Datum: midway between the axles, on the frame's outer face; x along, z up; mm.

- Carries one flank's two wheels and belt on a pool cleaner. Both flanks use it, so the drive is at either end. 60,000 a year.
- Wheel bushes: x = ±171.5, bore 24.3, 30 long, two 3.3 mm key slots, 4.2 mm end screw. Up to 350 N, 23 out.
- Drive housing's nose: 23.97 dia at x = 137.1, z = 24.1. It must hold pinion and wheel 42 apart.
- Brush bushes, 18 outside: x = ±195, z = −32.4.
- Hull bosses, 3 behind the face, 4.2 screws: (±190, 35), (0, 22), (±85, −32).
- Belt teeth run at z = ±66.4.
- Side cover: clips at x = ±40 and ±120 by both belt runs, catching 22 out.
- Air bladder 194 × 100 between the wheels, hose at z = 43.
- Sand, chlorine.

Gear distance comes first. The nose fits a 24.1 mm hole and places the frame, while the five screw holes are 5 mm wide and only clamp. Both ends have that hole, so one mould serves both flanks.

The stub axles are moulded on, 24 mm across and hollow. At the root, 350 N × 23 mm over 874 mm³ give 9 MPa, so strength is ample and tilt is the concern. Behind the 3 mm plate each stub runs on as a collar with eight ribs, out to the 10.5 mm rim and along the middle.

Slide rails, 2.5 mm thick at their free edge, stand 0.1 to 0.5 mm inside the belt's teeth and keep both runs from sagging. Gussets prop them, and a wall at each end keeps the bladder off the wheels. Barbs on the rails hold the cover; the core reaches each through a window in the plate, which saves slides.

PP-GF30 is stiff, mouldable in this shape, and hardly swells in water.

The part in build123d (millimetres):

```python
"""Side frame. Drawn from the brief's datum, but with y up and z outward: the brief's z is y here.
FRAME_Y, CLIP_Y and COVER_Y are distances from the robot's middle."""

import math
from build123d import *

DRAFT = 1  # degrees, on all moulded walls
FINE_DRAFT = 0.6  # on teeth, ribs and running seats
SHUT_DRAFT = 3  # where the halves of a mould shut on each other
WALL = 2.5
WALL_R = WALL / 2
SIDES = (-1, 1)  # the two ends along x, or below and above


def polar(r, degrees):
    return r * math.cos(math.radians(degrees)), r * math.sin(math.radians(degrees))


def slope(degrees):
    return math.tan(math.radians(degrees))


def oblong(x0, x1, y0, y1, r=0):
    return [(x0, y0, r), (x1, y0, r), (x1, y1, r), (x0, y1, r)]


def figure(corners, grow=0.0):
    """The face inside corners (x, y, radius), grown outward all round."""
    points = [Vector(x, y) for x, y, _ in corners]
    hand = math.copysign(1, sum(a.cross(b).Z for a, b in zip(points, points[1:] + points[:1])))
    ends = []
    for k, (point, (_, _, r)) in enumerate(zip(points, corners)):
        come, go = (point - points[k - 1]).normalized(), (points[(k + 1) % len(points)] - point).normalized()
        turn = math.atan2(come.cross(go).Z, come.dot(go))
        outward = Vector(come.Y + go.Y, -come.X - go.X).normalized() * hand
        point = point + outward * (grow / math.cos(turn / 2))
        r = max(r + grow * hand * math.copysign(1, turn), 0.3) if r else 0
        reach = r * abs(math.tan(turn / 2))
        ends.append((point - come * reach, point + (go - come).normalized() * (r / math.cos(turn / 2) - r), point + go * reach, r, go))
    edges = []
    for (a, middle, b, r, go), following in zip(ends, ends[1:] + ends[:1]):
        assert (following[0] - b).dot(go) > 0, f"two corner radii run into each other at {b}"
        edges += [*([Edge.make_three_point_arc(a, middle, b)] if r else []), Edge.make_line(b, following[0])]
    face = Face(Wire(edges))
    return face if face.normal_at().Z > 0 else -face


def prism(corners, start, end, draft=DRAFT, grow=0.0, on=Plane.XY):
    """An outline drawn at the level start and extruded to end. It narrows on the way; a negative draft widens it."""
    if not draft:
        return Solid.extrude(on.offset(start) * figure(corners, grow), on.z_dir * (end - start))
    less = abs(end - start) * slope(draft)
    return Solid.make_loft([(on.offset(z) * figure(corners, g)).outer_wire() for z, g in ((start, grow), (end, grow - less))], ruled=True)


def peg(x, y, d, start, end, draft=DRAFT, on=Plane.XY):
    """A round boss, or the core pin of a hole: d at the level start, narrowing toward end."""
    base = Plane(on.from_local_coords((x, y, start)), on.x_dir, on.z_dir * math.copysign(1, end - start))
    length = abs(end - start)
    return Solid.make_cone(d / 2, d / 2 - length * slope(draft), length, base) if draft else Solid.make_cylinder(d / 2, length, base)


def inside_corners(builder, where=lambda at: True, hand=1):
    """The edges in which two faces meet in a sharp inside corner; where picks them by their middles."""
    beside, corners = {}, []
    for face in builder.faces():
        for edge in face.edges():
            beside.setdefault(edge, []).append(face)
    for edge, faces in beside.items():
        if len(faces) == 2 and where(at := edge @ 0.5) and hand * faces[0].normal_at(at).cross(faces[1].normal_at(at)).dot(edge % 0.5) < -0.3:
            corners.append(edge)
    return corners


def screw_boss(x, y, start, end, screw, on=Plane.XY):
    """A boss for a thread-forming screw, from its root at start to its free end."""
    return peg(x, y, 2 * screw + 0.4 + 2 * abs(end - start) * slope(FINE_DRAFT), start, end, FINE_DRAFT, on)


def pilot(x, y, mouth, floor, screw, on=Plane.XY):
    """The cored hole that a thread-forming screw cuts its thread in."""
    return peg(x, y, round(0.82 * screw, 1), mouth, floor, FINE_DRAFT, on)


def rib(a, b, thickness, start, end, draft=FINE_DRAFT):
    """An upright wall from one place (x, y) to another, of that thickness at the level start."""
    a, b = Vector(a), Vector(b)
    across = (b - a).normalized().rotate(Axis.Z, 90) * thickness / 2
    return prism([(p.X, p.Y, 0) for p in (a - across, b - across, b + across, a + across)], start, end, draft)


LARGE = 4.2
BOSS_DEPTH = 11.5
TRACK_PITCH = 7
WHEEL_TEETH = 64
RUN_TEETH = 49
AXLE_X = RUN_TEETH * TRACK_PITCH / 2
PITCH_R = WHEEL_TEETH * TRACK_PITCH / math.tau
BELT_T, TRACK_TOOTH_H = 3.8, 3
TRACK_TOOTH_R = PITCH_R - BELT_T / 2 - TRACK_TOOTH_H
COVER_Y = 213
COVER_RIM = 7
RAIL_X, RAIL_OUT, RAIL_IN = 132, TRACK_TOOTH_R - 0.5, TRACK_TOOTH_R - 0.5 - WALL  # the frame's slide rails behind both runs
CLIP_XS = (-120, -40, 40, 120)
CLIP_Z = RAIL_IN - 1.9
CLIP_T = 2
CLIP_Y = 190
CLIP_BARB = 0.8


def clip_places():
    return [(x, side * CLIP_Z) for x in CLIP_XS for side in SIDES]


MODULE = 2
RING_TEETH, PINION_TEETH, BRUSH_TEETH = 56, 14, 16
PINION_ANGLE, BRUSH_ANGLE = 145, -54  # about the axle at +x, from +x toward +y
PINION_OFF = polar(MODULE * (RING_TEETH - PINION_TEETH) / 2, PINION_ANGLE)
BRUSH_OFF = polar(MODULE * (RING_TEETH - BRUSH_TEETH) / 2, BRUSH_ANGLE)
DRIVE_X = AXLE_X + PINION_OFF[0]
BRUSH_X = AXLE_X + BRUSH_OFF[0]
FRAME_Y, FRAME_T, FRAME_R, FRAME_RIM = 168, 3, 69, 10.5  # the frame's outer face is z = 0 of frame, wheel and gears
FRAME = oblong(-AXLE_X - FRAME_R, AXLE_X + FRAME_R, -FRAME_R, FRAME_R, FRAME_R - 0.1)
BARB_Z, BARB_W, RAIL_END = CLIP_Y - FRAME_Y + 0.03, 8, COVER_Y - COVER_RIM - FRAME_Y
FRAME_SCREWS = [(-190, 35), (190, 35), (0, 22), (-85, -32), (85, -32)]  # x, and height over the axles
FRAME_HOLE, NOSE_D = 5, 24  # the frame centres itself on the seal housing's nose, which holds pinion and wheel at their distance
BAY_L = 194
BAY_H = 100
BAY_SPIGOT_UP = 43
STUB_D = 24
STUB_L = 30
STUB_WALL = 2.7
STUB_RIB_T, STUB_RIB_Z = 2.2, -FRAME_RIM
STUB_RIBS = (0, 35, 90, 120, 210, 240, BRUSH_ANGLE)  # angles of the ribs that bear the track's pull on a stub axle, clear of seal housing and chassis boss
BUSH_OD = 18
BUSH_L = 17


def under_barbs():
    """The room under each barb of the frame, which the steel reaches through a window."""
    before_rails = prism(oblong(-RAIL_X, RAIL_X, -RAIL_IN - 0.3, RAIL_IN + 0.3), BARB_Z, -FRAME_T, -FINE_DRAFT)
    return [prism(oblong(x - BARB_W / 2, x + BARB_W / 2, *sorted((math.copysign(CLIP_Z - 0.5, y), math.copysign(RAIL_OUT, y)))), BARB_Z, -FRAME_T, -SHUT_DRAFT) & before_rails
            for x, y in clip_places()]


def stub_ribs(end):
    """A collar that carries a stub axle on through the plate, and the ribs that run from it to the rim and to the wall between the rails."""
    field = prism(oblong(BAY_L / 2, AXLE_X + FRAME_R, -FRAME_R, FRAME_R), 0, STUB_RIB_Z) & prism(FRAME, 0, STUB_RIB_Z, grow=-1.5)
    ribs = [Pos(AXLE_X, 0) * rib((0, 0), polar(2 * FRAME_R, a), STUB_RIB_T, -FRAME_T, STUB_RIB_Z) & field for a in STUB_RIBS]
    return [part if end > 0 else part.mirror(Plane.YZ) for part in (peg(AXLE_X, 0, STUB_D, -FRAME_T, STUB_RIB_Z, FINE_DRAFT), *ribs)]


brushes = [(end * BRUSH_X, BRUSH_OFF[1]) for end in SIDES]
drives = [(end * DRIVE_X, PINION_OFF[1]) for end in SIDES]
fence, tip = BAY_L / 2 + 0.3, CLIP_Z + CLIP_T / 2 - 0.25 - CLIP_BARB
barb = [(RAIL_IN + 1, BARB_Z, 0), (tip, BARB_Z, 0), (tip, BARB_Z + 0.6, 0), (RAIL_IN + 1, BARB_Z + 5.6, 0)]
with BuildPart() as frame:
    add(prism(FRAME, -FRAME_RIM, 0))
    add(prism(FRAME, -FRAME_RIM, -FRAME_T, grow=-WALL), mode=Mode.SUBTRACT)
    add([prism(oblong(x - 1, x + 1, -FRAME_R + 1.5, FRAME_R - 1.5), -FRAME_T, 1 - FRAME_RIM) for x in (-105, -30, 30, 105)])
    add([rib((-AXLE_X, 0), (AXLE_X, 0), STUB_RIB_T, -FRAME_T, STUB_RIB_Z), *stub_ribs(-1), *stub_ribs(1)])
    add([peg(x, y, BUSH_OD + 6, -FRAME_T, 1 - BUSH_L - 2, FINE_DRAFT) for x, y in brushes])
    fillet(inside_corners(frame, lambda at: at.Z > 2 - FRAME_RIM), WALL_R)
    for side in SIDES:  # a rail on its gussets, and a wall that props both rails and keeps the bladder from the wheel
        add([prism(oblong(-RAIL_X, RAIL_X, *sorted((side * RAIL_IN, side * RAIL_OUT)), 1), RAIL_END, 0, -FINE_DRAFT),
             *[prism(oblong(x - 0.7, x + 0.7, *sorted((side * (BAY_H / 2 + 0.6), side * (RAIL_IN + 1)))), RAIL_END - 8, 0, -FINE_DRAFT) for x in (-65, -15, 15, 65)],
             prism(oblong(*sorted((side * (fence + 0.3), side * (fence + 2))), -RAIL_IN - 1, RAIL_IN + 1), RAIL_END - 0.5, 0, -FINE_DRAFT)])
    fillet(inside_corners(frame, lambda at: -1 < at.Z < RAIL_END - 10), WALL_R)
    for x in (-AXLE_X, AXLE_X):  # stub axles, with two keys for the bush
        add([peg(x, 0, STUB_D, 0, STUB_L, FINE_DRAFT), prism(oblong(x - STUB_D / 2 - 1.8, x + STUB_D / 2 + 1.8, -1.5, 1.5), 0, 6, FINE_DRAFT)])
        add([peg(x, 0, STUB_D - 2 * STUB_WALL, -FRAME_T, z, draft) for z, draft in ((STUB_L - 3, FINE_DRAFT), (STUB_RIB_Z, -FINE_DRAFT))], mode=Mode.SUBTRACT)
        add(screw_boss(x, 0, STUB_L - 3, STUB_L - 14, LARGE))
        add(pilot(x, 0, STUB_L, STUB_L - BOSS_DEPTH, LARGE), mode=Mode.SUBTRACT)
    add([*[peg(x, y, BUSH_OD - 0.08, 0, -BUSH_L - 2, 0) for x, y in brushes], *[peg(x, y, NOSE_D + 0.1, 0, -FRAME_T, 0) for x, y in drives],
         *[peg(x, y, NOSE_D + 1.3, -FRAME_T, 0.7 - FRAME_T, 45) for x, y in drives], *[peg(x, y, FRAME_HOLE, 0, -FRAME_T, 0) for x, y in FRAME_SCREWS],
         peg(0, BAY_SPIGOT_UP, 8, 0, -FRAME_T, 0), *under_barbs()], mode=Mode.SUBTRACT)
    add([prism([(math.copysign(v, y), z, 0) for v, z, _ in barb], x - BARB_W / 2, x + BARB_W / 2, 0, on=Plane.YZ) for x, y in clip_places()])

result = frame.part
```
